Inside the tail of a bowlback mandolin, one piece must tie the ends of the staves to the top and hold the screws of the string anchor. Take the bowl's axis as datum. Below it, thirteen tapering staves fan out over the piece's outer face, starting 5 mm from the axis and each spanning 12.9 degrees. Above it the walls are upright, up to the top's underside at 26.2 mm. Seen from above, their inner face is flat for 7 mm each side of the middle, then curves at 108.4 mm radius.

Three 2.5 mm wood screws enter 11.7 mm deep, at 13 mm left and right and 12 mm up, and on the centre line 4 mm up. The strings pull the anchor toward the neck with 480 N, 33 mm above the axis, which puts roughly 40 N of withdrawal on the lowest screw. Rim linings begin 37 mm either side. We need 300 a year for heated homes.

The block needs glue area for narrow stave ends and enough depth for three screws, at little weight. Spruce does both. It is routed to the tail's curve, then drilled in a jig.

Below the axis it is a half disc of 36 mm radius. A stave is only 1.1 mm wide at its tip, but 8.1 mm wide where it leaves the block, and has 31 mm of its length glued down. Above the axis the sides run straight up to 26.2 mm, which gives the top a landing 72 mm wide and stays clear of the linings.

The block is 14 mm thick in the middle, so the screws end about 2 mm short of its inner face. The curve thins it to about 10 mm at the sides, away from the screws. The 1.5 mm pilot holes go right through, which makes drilling depth uncritical.

CAD program (CadQuery, mm):

```python
"""Tail block."""

from math import cos, sin, tan, radians
import cadquery as cq

TOP_T = 2.8  # the top's thickness; it is flat across
TAIL, TAIL_FLAT = 110, 7  # from the origin to the staves' outer face at the tail, and the straight before the bend
BEND_R, BEND_ANGLE = 110, radians(14)  # the bend next to the tail
RISE = 29  # from the axis up to the top's face
WALL = 1.6
CAP_T = 1.2  # the end cap, a strip round the outside of the staves, under the string anchor
TAIL_BLOCK_T, TAIL_BLOCK_R = 14, 36
TAIL_SCREWS = [(-13, 17), (13, 17), (0, 25)]
TAIL_PILOT = 1.5
TAIL_INSIDE = -TAIL + WALL + TAIL_BLOCK_T


def on_bend(out, angle):
    """A point on the bend next to the tail, so far outside the staves."""
    r = BEND_R + out
    return TAIL_FLAT + r * sin(angle), BEND_R - TAIL - r * cos(angle)


def half():
    """The block's half outline, inside the staves."""
    x, y = on_bend(-WALL, BEND_ANGLE)
    return (
        cq.Workplane("XY")
        .moveTo(0, TAIL_INSIDE)
        .lineTo(0, -TAIL + WALL)
        .lineTo(TAIL_FLAT, -TAIL + WALL)
        .threePointArc(on_bend(-WALL, BEND_ANGLE / 2), (x, y))
        .lineTo(TAIL_BLOCK_R, y + (TAIL_BLOCK_R - x) * tan(BEND_ANGLE))
        .lineTo(TAIL_BLOCK_R, TAIL_INSIDE)
        .close()
    )


def tail_place(across, down):
    """A place on the end cap, from sizes across and down from the top's face, looking inward."""
    side = -1 if across < 0 else 1
    angle = max(abs(across) - TAIL_FLAT, 0) / (BEND_R + CAP_T)
    x, y = on_bend(CAP_T, angle)
    x -= max(TAIL_FLAT - abs(across), 0)
    return cq.Plane(
        origin=(side * x, y, RISE - down),
        xDir=(0, 0, 1),
        normal=(-side * sin(angle), cos(angle), 0),
    )


# A half outline turned through the lower half circle, with upright sides above the axis
upper = half().extrude(RISE - TOP_T).mirror("YZ", union=True)
block = half().revolve(180, (0, 0), (0, 1)).union(upper)

for across, down in TAIL_SCREWS:
    pilot = cq.Workplane(tail_place(across, down)).circle(TAIL_PILOT / 2).extrude(2 * TAIL_BLOCK_T)
    block = block.cut(pilot)

result = block
```
